The case closes the front of a robot's forearm, carries a motor and houses two spur gear pairs. Stations run forward from the joint with the forearm.

- Forearm: 192 mm bore, 39 deep; twelve M10 on a 212 mm circle, first at 15°, which clamp everything as far as the reducer ahead. Neighbours are 235 mm across.
- Motor, from behind: face at −5, pilot 110 × 4, four M8 on a 130 circle; its 32 mm coupling reaches to 59.
- Wheels on the centre line: 128 mm across, between 62 and 97.
- Two pinions 82 mm either side, at 90° and 270°, 44 mm across; each has a bearing 42 × 12 at 15 to 27 with a 2 mm spring washer behind, and a seal 35 × 7 at 5 to 12.
- Bearing plate joins at 100, aligned with the pinions.
- Oil filler and drain, M16 × 1.5.
- Torque 2.5 kN m, bending 2 kN m.
- 1,000 a year.

Gear centres decide the machining. Both pinions' seats and the two 8 mm dowel holes towards the bearing plate are bored in one set-up, so the 82 mm distances don't depend on re-clamping.

The body is sand-cast A356, as it rides far out on the arm. Its chamber tapers from 160 to 155 mm and stays as cast, since the wheels leave 14 mm or more all round. A floor 27 to 32 mm thick holds the pinion seats and, behind, the motor's pilot and threads.

The pinions' rooms, 52 mm across, break into the chamber and leave 9.5 mm of outer wall. The thinnest web, 2.7 mm, lies between such a room and a screw hole. The twelve M10 at 45 kN hold 12 × 45 × 0.15 × 0.106 = 8.6 kN m by friction, against 2.5. The oil plugs enter the pinions' rooms at top and bottom.

CAD program (CadQuery, mm):

```python
"""Wrist gear case."""

import math
import cadquery as cq


def polar(radius, angle):
    return radius * math.cos(math.radians(angle)), radius * math.sin(math.radians(angle))


SLIP = 0.04
WRIST_PILOT, WRIST_CIRCLE, WRIST_SCREW = 110, 130, 8
TIE_CIRCLE = 212  # the screws that hold the wrist on the forearm

ARM_SEAM = 770
NOSE_D = 235
WRIST_MODULE, WRIST_TEETH = 2, (20, 62)
SHAFT_OFFSET = WRIST_MODULE * sum(WRIST_TEETH) / 2  # from the wheels' centre line to each pinion's
SPIGOT_D = 192
BEARING_WIDTH = 12
WAVE_ROOM = 2  # behind a floating bearing's outer ring
EDGE = 0.5
LEAD = 0.4

A6_MOTOR_X = ARM_SEAM - 5
CASE_FLOOR = 797
CASE_FRONT = 870
CASE_LENGTH = CASE_FRONT - ARM_SEAM
PINION_SPOTS, DOWEL_SPOTS = [(0, SHAFT_OFFSET), (0, -SHAFT_OFFSET)], [polar(106, 0), polar(106, 150)]
CASE_BACK = A6_MOTOR_X - ARM_SEAM
CASE_SHOULDER = CASE_FLOOR - BEARING_WIDTH - WAVE_ROOM
CASE_PINION_SEAT = [(52, CASE_FRONT - CASE_FLOOR), (42, CASE_FRONT - CASE_SHOULDER), (35, CASE_FRONT - CASE_SHOULDER + 8), (22, CASE_LENGTH + 6)]

spigot_r = (SPIGOT_D - SLIP) / 2
case = (
    cq.Workplane("XZ")
    .polyline([
        (spigot_r - EDGE, CASE_BACK),
        (spigot_r, CASE_BACK + EDGE),
        (spigot_r, 0),
        (NOSE_D / 2, 0),
        (NOSE_D / 2, CASE_LENGTH - EDGE),
        (NOSE_D / 2 - EDGE, CASE_LENGTH),
        (80, CASE_LENGTH),  # as cast
        (77.5, CASE_FLOOR - ARM_SEAM),
        (20, CASE_FLOOR - ARM_SEAM),
        (20, 0),
        (WRIST_PILOT / 2, 0),
        (WRIST_PILOT / 2, CASE_BACK + EDGE),
        (WRIST_PILOT / 2 + EDGE, CASE_BACK),
    ])
    .close()
    .revolve(360, (0, 0), (0, 1))
    .edges("%CIRCLE")
    .filter(lambda e: abs(e.radius() - 77.5) < 0.01)
    .fillet(6)
)

# stepped pinion bores with a lead-in at the mouth
profile, level = [(0, 0), (CASE_PINION_SEAT[0][0] / 2 + LEAD, 0)], -LEAD
for d, depth in CASE_PINION_SEAT:
    profile += [(d / 2, level), (d / 2, -depth)]
    level = -depth
seat = cq.Workplane("XZ").polyline(profile + [(0, level)]).close().revolve(360, (0, 0), (0, 1))
for x, y in PINION_SPOTS:
    case = case.cut(seat.translate((x, y, CASE_LENGTH)))

front = cq.Workplane("XY", origin=(0, 0, CASE_LENGTH))
ties = front.polarArray(TIE_CIRCLE / 2, 15, 360, 12).circle(11 / 2).extrude(-CASE_LENGTH)
dowels = cq.Workplane("XY", origin=(0, 0, CASE_LENGTH)).pushPoints(DOWEL_SPOTS).circle(8 / 2).extrude(-14)
case = case.cut(ties).cut(dowels)

# motor screws: blind threads, drilled deeper
for d, depth in [(WRIST_SCREW, 16), (6.8, 20)]:
    taps = (
        cq.Workplane("XY", origin=(0, 0, CASE_BACK))
        .polarArray(WRIST_CIRCLE / 2, 45, 360, 4)
        .circle(d / 2)
        .extrude(depth)
    )
    case = case.cut(taps)

# filler and drain, for a taper plug DIN 906 M16 x 1.5
for side in (1, -1):
    port = cq.Workplane("XZ", origin=(0, side * NOSE_D / 2, 82)).circle(16 / 2).extrude(side * 13)
    case = case.cut(port)

result = case
```
